Inside a welding torch's collision mount, a strong spring holds the torch in its seats. Your part is the spring's rear support, and it closes the mount into a unit that can be handled on the bench.

The mount is a tube of 64.5 mm bore. Three countersunk M4 screws come through its wall, 120° apart, in a plane 4 mm behind the spring's rear end. The spring is 58 mm outside and 47 inside, 64 mm long when free and 45 mm in the mount. It pushes with 410 N, and about 510 N when the torch is knocked over. The torch cable's 24 mm end and a small two-pole plug with its wires must pass through the middle afterwards. Quantity is one per robot, 1,500 a year.

A plain ring does this: it slides into the tube against the spring and the three screws lock it. Over the last 19 mm the spring's force rises to 410 N, so the ring is pushed home in a press, by a sleeve on its rear face, and held there until all three screws are in. The press must hold it again before they are undone, or the spring throws the ring out of the tube. I turn it from 6061-T6 tube, 64.45 mm outside, so it enters the mount with 0.05 mm of play. Over its length of 8 mm that lets it tilt by about 0.4°, until the three screws square it.

The body is 8 mm thick with the M4 threads in the middle, leaving 2 mm of metal on each side of them. Each screw takes 510 / 3 = 170 N across its shank, which is little for an M4. The threads run through to the bore, about 11 mm.

A collar of 46 mm, 3 mm high, stands inside the spring with 0.5 mm clearance all round and keeps it off the tube's wall. The bore is 42 mm, which leaves the collar 2 mm thick and gives 9 mm round the cable end for the plug and its wires.

CAD program (CadQuery, mm):

```python
"""Spring ring. z runs along the mount's axis toward the torch; the spring's rear end is at z = 255."""

import cadquery as cq

EDGE = 0.3
MOUNT_BORE = 64.5
MOUNT_FIT = MOUNT_BORE - 0.05
RING_SCREWS_AT, THIRDS = 251, (0, 120, 240)
SPRING_SEAT = RING_SCREWS_AT + 4

seat = (
    cq.Workplane("XY", origin=(0, 0, RING_SCREWS_AT - 4))
    .circle(MOUNT_FIT / 2)
    .extrude(8)
    .faces(">Z")
    .edges()
    .chamfer(EDGE)
)
spigot = cq.Workplane("XY", origin=(0, 0, SPRING_SEAT)).circle(46 / 2).extrude(3)
seat = (
    seat.union(spigot)
    .faces(">Z")
    .workplane(origin=(0, 0, SPRING_SEAT + 3))
    .hole(42)
    .faces("<Z or >Z")
    .edges()
    .chamfer(EDGE)
)

screw = cq.Workplane("YZ").center(0, RING_SCREWS_AT).circle(4 / 2).extrude(MOUNT_FIT)
for angle in THIRDS:
    seat = seat.cut(screw.rotate((0, 0, 0), (0, 0, 1), angle))

result = seat
```
